Six cables enter the hollow hub of a wafer robot from below: five of 4 mm and a 3 mm earth lead. This part lines the hub's mouth, so that they touch no metal where they begin to bend; below it they flex each time the robot turns, through 316 degrees in all. The hub's bore is 30 mm, and its flat lower end face reaches out to 34 mm across. A plastic cone inside the bore turns with the hub, 16.2 mm across at that face and 13.6 mm across 7 mm above it, and the 4 mm cables must be wedged against it with a squeeze of about 0.3 mm. At most 5 mm is free below the face. The part must stay put without screws, in a clean room, and 300 are needed a year.

The cables need a smooth, soft-edged seat, and 300 a year are too few for a mould, so I turn the bush from acetal.

Its bore is a cone that follows the one inside: 23.6 mm across at the hub's face and 20.8 mm at the top, 7 mm higher. The gap at the face is (23.6 − 16.2)/2 = 3.7 mm, which squeezes a 4 mm cable by 0.3 mm. The 3 mm earth lead lies loose beside the others. Below the face the mouth flares to 25.6 mm, so the cables leave over a blunt edge. Both ends of the bore have a radius of 0.5 mm: unrounded, the top one would be a sharp corner of 79 degrees that presses into the squeezed cables. The 20.8 and 25.6 mm are measured to the corners before rounding. The radius takes 0.6 mm off the cone's top, so 6.4 of its 7 mm grip the cables.

The outside is 30.08 mm, a press fit of 0.08 mm in the hub, with a 0.5 mm chamfer to start it. A flange, 34 mm across and 2 mm thick, stops against the hub's end face and sets the cone's height. The inner cone is wider below, so it wedges upward, and that push rests on the flange and not on the press fit alone.

The part in build123d (millimetres):

```python
"""Hub bush. Lines the hub's mouth, so that the cables touch only plastic where they begin to bend.

Drawn at its height in the robot, about the hub's axis: the hub's lower end face is at z = 102, and z points up into the hub.
"""

from build123d import *

WIRE_D = 4
WIRE_NIP = 0.3
RING_W = 15
Z_RING = 92
Z_HUB = Z_RING + RING_W
HUB_BORE = 30
WEDGE = ((8.6, 109), (9.95, Z_HUB - 5))  # radius and height of the cables' middle at each end of the cones that nip them
BUSH_FLANGE = (34, 2)
BUSH_PRESS = 0.08
BUSH_EDGE_R = 0.5  # rounds both ends of the bore, so that no sharp edge presses into the cables


def outline(*corners, mode=Mode.ADD):
    """Adds a polygon to the sketch; a third number rounds that corner."""
    face = Face(Wire.make_polygon([c[:2] for c in corners]))
    for x, y, radius in (c for c in corners if len(c) == 3):
        face = face.fillet_2d(radius, [face.vertices().sort_by_distance((x, y, 0))[0]])
    add(face, mode=mode)


def turned(*profile):
    """Revolves a half section (radius, z) about z."""
    with BuildSketch(Plane.XZ) as section:
        outline(*profile)
    revolve(section.sketch.faces(), Axis.Z)


def wedge_r(z, side):
    """The radius at the height z of the plastic cone inside the bush (side -1) or of the bush's own bore (1)."""
    (r0, z0), (r1, z1) = WEDGE
    return round(r0 + (r1 - r0) * (z0 - z) / (z0 - z1) + side * (WIRE_D - WIRE_NIP) / 2, 1)


(_, top), (_, seat_z), r, rim = *WEDGE, (HUB_BORE + BUSH_PRESS) / 2, BUSH_FLANGE[0] / 2
low, mouth = seat_z - BUSH_FLANGE[1], wedge_r(seat_z, 1)
with BuildPart() as bush:
    turned((mouth + 1, low, BUSH_EDGE_R), (rim, low), (rim, seat_z), (r, seat_z), (r, top - 0.5), (r - 0.5, top), (wedge_r(top, 1), top, BUSH_EDGE_R), (mouth, seat_z))

result = bush.part
```
